The upper half of a bin filler swings through 31° about an upright pin, some 12 times an hour. Design the pin; it turns with the upper half.

Heights are from the top of the upper bearing's inner ring. Both bearings have a 40 mm bore and an inner ring 51.8 across. The upper one's balls run at -30.2, and the lower one's ring ends at -117.4. The upper half ends in an upright 80 mm square tube, closed by two 6 mm plates: one from 2.8 to 8.8, the other from 113.8 to 119.8. Their holes will be cut to suit the pin, which is fixed in them for good. Below, a washer 50 mm across with an M12 bolt keeps the pin from lifting out; leave 1 mm of end play.

Wheels carry most of the weight. The pin sees up to 1 kN up or down, and 0.8 kN sideways. Dust, no water. 30 pieces a year.

The bearings settle the lower part: 40 mm in diameter. It is 118.4 long, so it ends 1 mm below the lower ring, and the washer pulls up on the pin and leaves the play that was asked for. An M12 thread, 32 deep, takes the bolt.

Above the upper ring I step up to 50. The shoulder of 5 mm all round rests on the ring and sets the height without a collar. The thicker part goes through both plates and ends 6 above the upper one, which leaves room for a fillet weld there.

It is turned from S355, which welds well, in two chuckings, 244.2 long in all. At worst the 0.8 kN acts at the upper plate, 120 above the shoulder. The pin bends most at the upper bearing's balls, another 30 down: 0.8 kN x 150 mm = 120 N m on the 40 mm section gives 19 MPa.

CAD program (build123d, mm):

```python
"""Kingpin, upright: z = 0 is its lower end, and the top of the upper bearing's inner ring lies at z = 118.4.

BASE_Z and PIVOT_Z are heights from the floor. Many of the sizes, and the other entries in ROUNDS, belong to other turned pieces of the machine; only the kingpin is built here.
"""

import math
from collections import namedtuple
from build123d import *

Z = Vector(0, 0, 1)
ON_END = (Align.CENTER, Align.CENTER, Align.MIN)
CUT = Mode.SUBTRACT


def sin(degrees):
    return math.sin(math.radians(degrees))


def cos(degrees):
    return math.cos(math.radians(degrees))


def polar(radius, degrees):
    return radius * cos(degrees), radius * sin(degrees)


BEAM = 50
BASE_Z = 110  # the beams' middle
BASE_TOP = BASE_Z + BEAM / 2
PAD_T = 15
BEARING_PLATE_T = 10
TUBE = 40
FRAME_X = 235  # middle of rails, posts and front struts
FRAME_IN = FRAME_X - TUBE / 2
KINGPIN_D = 40
KINGPIN_HEAD = 50
PIVOT_Z = (210, 315)
PIVOT_CAP_T = 6
FORK = (140, 80)
FORK_WALL = 6
SOCKET_D = 56
SOCKET_L = 80
SOCKET_DEEP = 70
ARM_D = 42.4
CHEEK_SHIM = 1
WINCH_GEAR_X = -305
BELT_W = 250
ROLLER_D = 50
ROLLER_L = 256
FEED_DRUM_D = 88.9
FEED_DRUM_WALL = 3.2
SIDE_X = 128
SIDE_T = 3
SIDE_OUT = SIDE_X + SIDE_T
CHEEK_X = SIDE_OUT + CHEEK_SHIM
COLUMN_X = 155
FINGER_DRUM_D = 120
FINGER_DRUM_WALL = 2
FINGER_DRUM_L, PIN_X, BRUSH_PIN_X = BELT_W + 3, 134, 144
CONDUIT_D = 25
SPROCKET_X = 203
ARM_T = 6
HOOD_Z = 104
SKIN = 2
DISC_Z = -262
SHELF_Z = HOOD_Z - SKIN
GEAR_SHELF_Z = 307
SHEET_CHAIN_Z, HOLLOW_TOP, BUSH_FLANGE = 150, 178, 1.5
DISC_CHAIN_Z = HOLLOW_TOP + BUSH_FLANGE + 2.65
SHEETS = 5
ROD_D, ROD_Z, SHEET_HUB_D, SHEET_HUB_Z, ROD_DEEP = 12, 20, 90, (11, 45), 22  # fruit has 90 of headroom over a rod in its pocket
DISC_HUB_D = 40
DISC_HUB_Z = (-32, 8)
DISC_PIN_Z = -18
Unit = namedtuple("Unit", "bore length width bolts hole flange hub seat middle short ring rim bolt grub")  # insert bearing units
UCFL204 = Unit(20, 113, 60, 90, 12, 12, 25.5, 47, 15, 12.7, 31, 28.2, 10, 6)
UCFL206 = Unit(30, 148, 80, 117, 16, 14, 31, 62, 18, 15.9, 38.1, 39.7, 14, 6)
UCF208 = Unit(40, 130, 100, 102, 16, 16, 36, 80, 21, 19, 49.2, 51.8, 14, 8)
WormBox = namedtuple("WormBox", "centres half top side face sleeve flange bore key circle screw worm")  # NMRV pattern
BOX_40 = WormBox(40, 50, 71.5, 35.5, 36.5, 39, 70, 18, 6, 75, 6, 20)
BOX_50 = WormBox(50, 60, 84, 42.5, 43.5, 46, 80, 25, 8, 85, 8, 24)
TORQUE_T = 5
SPACERS = {"Torque spacer": 56, "Tail spacer": 86}  # between a torque arm and its plate
LIFT_BOSS = (20, 28)  # welded through the left rear strut
GEAR_STANDOFF, TAIL_STANDOFF = (spacer + TORQUE_T + BOX_40.face for spacer in SPACERS.values())  # a box's middle from the plate that takes its torque
GROMMETS = {"Conduit grommet": (CONDUIT_D, 30, SKIN), "Motor grommet": (7, 12, SKIN), "Sensor grommet": (5, 10, ARM_T), "Arm grommet": (10, 28, SOCKET_L - SOCKET_DEEP)}  # cable, hole, wall


def seat(point, z, x=None):
    """A place at a point, with its z and x axes as given."""
    return Plane(tuple(point), x_dir=x, z_dir=z).location


TAKE_UP_X, TAIL_X = COLUMN_X + BEARING_PLATE_T, SIDE_OUT + BEARING_PLATE_T
FINGER_GEAR_X, FEED_GEAR_X = TAKE_UP_X + GEAR_STANDOFF, TAIL_X + TAIL_STANDOFF
LUG_Y = FORK[1] / 2 - 2 * FORK_WALL
SWING_GEAR_Y, DISC_GEAR_Z = LUG_Y + GEAR_STANDOFF, GEAR_SHELF_Z + BOX_40.face
LIFT_ARM_X = WINCH_GEAR_X + BOX_50.face


def block(xs, ys, zs, mode=Mode.ADD):
    with Locations((min(xs), min(ys), min(zs))):
        Box(max(xs) - min(xs), max(ys) - min(ys), max(zs) - min(zs), align=Align.MIN, mode=mode)


def boss(d, points, way, length, mode=Mode.ADD):
    with Locations(*[seat(point, way) for point in points]):
        Cylinder(d / 2, length, align=ON_END, mode=mode)


def holes(d, points, way, depth):
    boss(d, points, way, depth, CUT)


def both(half):
    return -half, half


def at_x(x):
    return Plane.YZ.offset(x)


Round = namedtuple("Round", "outside inside taps keys cross flats", defaults=((), (), (), (), ()))
EDGE = 0.8  # lead-in chamfer
KEY_DEPTH = {6: 3.5, 8: 4}


def diameter_at(steps, z):
    return next(d for d, end in steps if z <= end)


def geared_shaft(start, gear, keys=(), **features):
    """A 20 mm shaft whose far end is stepped and keyed for a size 40 worm box with its middle at gear."""
    return Round(((UCFL204.bore, gear - BOX_40.sleeve - start), (BOX_40.bore, gear + BOX_40.sleeve - 0.5 - start)), taps=[(6, 22, 1)], keys=[(gear - start, 32, 6), *keys], **features)


def pin_holes(start, *places):
    return [(6, x - start, 0, UCFL204.bore) for x in places]


def unit_top(unit):
    return unit.middle - unit.short + unit.ring


KINGPIN_Z = BASE_TOP - unit_top(UCF208) - 1  # 1 of end play under the lower ring
KINGPIN_SHOULDER = BASE_TOP + PAD_T + unit_top(UCF208)
FINGER_SHAFT_X, BRUSH_SHAFT_X, TAIL_SHAFT_X, WHEEL_SHAFT_Y, WINCH_SHAFT_X = -199, -196, -175, -76, 218
SPROCKET_L, TOOTH_W, SPROCKET_KEY, SPROCKET_SCREW = 25, 5.3, 9, 12.5
SPROCKET_END = SPROCKET_X + SPROCKET_L - TOOTH_W / 2
JACK_FOOT, WHEEL_PIN_Y = SHELF_Z + 2, 26
HOLLOW_FOOT, INNER_FOOT, INNER_TOP = DISC_Z + SHEET_HUB_Z[0], DISC_Z + DISC_HUB_Z[0], DISC_CHAIN_Z + SPROCKET_L - TOOTH_W / 2
HOLLOW_L = HOLLOW_TOP - HOLLOW_FOOT
BEARING_6004 = (20, 42, 12, 27)  # bore, outside, width, inner ring
SEAT_K5, SEAT_N7 = 0.01, -0.02  # on a shaft, and in a bore that turns
HUB_DISC, HUB_BOSS, HEAD_HUB_L, BUSH_L = 7, 14, 18, 16.5
AXLE_SHOULDER, ROLLER_SHOULDER = SIDE_X - BELT_W / 2 + BEARING_6004[2], CHEEK_X - ROLLER_L / 2 + BEARING_6004[2]
SOCKET_SCREWS = (28, 62)
ROUNDS = {
    "Kingpin": Round(((KINGPIN_D, KINGPIN_SHOULDER - KINGPIN_Z), (KINGPIN_HEAD, PIVOT_Z[1] + 2 * PIVOT_CAP_T - KINGPIN_Z)), taps=[(12, 32, 0)]),
    "Idle wheel shaft": Round(((20, -2 * WHEEL_SHAFT_Y),), cross=pin_holes(WHEEL_SHAFT_Y, WHEEL_PIN_Y)),
    "Drive wheel shaft": geared_shaft(WHEEL_SHAFT_Y, SWING_GEAR_Y, cross=pin_holes(WHEEL_SHAFT_Y, WHEEL_PIN_Y)),
    "Winch shaft": Round(((BOX_50.bore, WINCH_SHAFT_X - WINCH_GEAR_X + BOX_50.sleeve - 0.5),), taps=[(6, 22, 1)], keys=[(WINCH_SHAFT_X - WINCH_GEAR_X, 50, 8)]),
    "Lift spacer": Round(((LIFT_BOSS[0], TUBE), (LIFT_BOSS[1], TUBE - FRAME_IN - LIFT_ARM_X - TORQUE_T)), taps=[(12, 30, 1)]),
    "Roller": Round(((ROLLER_D, ROLLER_L),), ((BEARING_6004[1] + SEAT_N7, BEARING_6004[2]), (36, ROLLER_L - BEARING_6004[2]), (BEARING_6004[1] + SEAT_N7, ROLLER_L))),
    "Roller axle": Round(((BEARING_6004[0] + SEAT_K5, ROLLER_SHOULDER), (25, 2 * CHEEK_X - ROLLER_SHOULDER), (BEARING_6004[0] + SEAT_K5, 2 * CHEEK_X)), taps=[(10, 26, 0), (10, 26, 1)]),
    "Tail shaft": geared_shaft(TAIL_SHAFT_X, FEED_GEAR_X),
    "Head axle": Round(((BEARING_6004[0] + SEAT_K5, AXLE_SHOULDER), (25, 2 * SIDE_X - AXLE_SHOULDER), (BEARING_6004[0] + SEAT_K5, 2 * SIDE_X)), taps=[(10, 26, 0), (10, 26, 1)]),
    "Head hub": Round(((FEED_DRUM_D - 2 * FEED_DRUM_WALL - 0.2, HEAD_HUB_L),), ((36, HEAD_HUB_L - BEARING_6004[2]), (BEARING_6004[1] + SEAT_N7, HEAD_HUB_L))),
    "Finger hub": Round(((FINGER_DRUM_D - 2 * FINGER_DRUM_WALL - 0.2, HUB_DISC), (FINGER_DRUM_D + 10, HUB_DISC + 3), (40, HUB_DISC + HUB_BOSS)), ((20, HUB_DISC + HUB_BOSS),), cross=[(6, PIN_X - FINGER_DRUM_L / 2 + HUB_DISC, 0, 40)]),
    "Upper shaft": geared_shaft(FINGER_SHAFT_X, FINGER_GEAR_X, cross=pin_holes(FINGER_SHAFT_X, PIN_X)),
    "Lower shaft": Round(((20, SPROCKET_END - FINGER_SHAFT_X),), keys=[(SPROCKET_X + SPROCKET_KEY - FINGER_SHAFT_X, 20, 6)], cross=pin_holes(FINGER_SHAFT_X, PIN_X)),
    "Brush shaft": Round(((20, SPROCKET_END - BRUSH_SHAFT_X),), keys=[(SPROCKET_X + SPROCKET_KEY - BRUSH_SHAFT_X, 20, 6)], cross=pin_holes(BRUSH_SHAFT_X, BRUSH_PIN_X)),
    "Jack shaft": geared_shaft(JACK_FOOT, DISC_GEAR_Z, keys=[(z + SPROCKET_KEY - JACK_FOOT, 20, 6) for z in (SHEET_CHAIN_Z, DISC_CHAIN_Z)]),
    "Hollow shaft": Round(((UCFL206.bore, HOLLOW_L),), ((23, BUSH_L), (22, HOLLOW_L - BUSH_L), (23, HOLLOW_L)), flats=[(SHEET_CHAIN_Z + SPROCKET_SCREW - HOLLOW_FOOT, 12, 1)]),
    "Inner shaft": Round(((20, INNER_TOP - INNER_FOOT),), taps=[(6, 22, 1)], keys=[(DISC_CHAIN_Z + SPROCKET_KEY - INNER_FOOT, 20, 6)], cross=pin_holes(INNER_FOOT, DISC_Z + DISC_PIN_Z)),
    "Sheet hub": Round(((SHEET_HUB_D, SHEET_HUB_Z[1] - SHEET_HUB_Z[0]),), ((UCFL206.bore + 0.1, SHEET_HUB_Z[1] - SHEET_HUB_Z[0]),), cross=[(ROD_D + 0.2, ROD_Z - SHEET_HUB_Z[0], 360 / SHEETS * k, ROD_DEEP + 1) for k in range(SHEETS)]),
    "Disc hub": Round(((DISC_HUB_D, DISC_HUB_Z[1] - DISC_HUB_Z[0]),), ((20, DISC_HUB_Z[1] - DISC_HUB_Z[0]),), cross=[(6, DISC_PIN_Z - DISC_HUB_Z[0], 0, DISC_HUB_D)]),
    "Arm socket": Round(((SOCKET_D, SOCKET_L),), (GROMMETS["Arm grommet"][1:], (ARM_D + 0.4, SOCKET_L)), cross=[(6, z, 0, 8) for z in SOCKET_SCREWS])}
name = "Kingpin"

spec = ROUNDS[name]
length = spec.outside[-1][1]
with BuildPart() as part:
    with BuildSketch(Plane.XZ):
        for steps, mode in ((spec.outside, Mode.ADD), (spec.inside, CUT)):
            for (d, end), start in zip(steps, (0, *(z for _, z in steps))):
                with Locations((0, start)):
                    Rectangle(d / 2, end - start, align=Align.MIN, mode=mode)
    revolve(axis=Axis.Z)
    rims = part.edges().filter_by(GeomType.CIRCLE).group_by(Axis.Z)
    chamfer(rims[0] + rims[-1], EDGE)
    for size, depth, end in spec.taps:
        holes(size, [(0, 0, end * length)], Z * (1 - 2 * end), depth)
    for z, long, wide in spec.keys:
        with BuildSketch(at_x(diameter_at(spec.outside, z) / 2 - KEY_DEPTH[wide])):
            with Locations((0, z)):
                SlotOverall(long, wide, rotation=90)
        extrude(amount=wide, mode=CUT)
    for z, long, depth in spec.flats:
        radius = diameter_at(spec.outside, z) / 2
        block((radius - depth, radius), both(radius), (z - long / 2, z + long / 2), CUT)
    for d, z, angle, depth in spec.cross:
        holes(d, [(*polar(diameter_at(spec.outside, z) / 2, angle), z)], -Vector(*polar(1, angle)), depth)

result = part.part
```
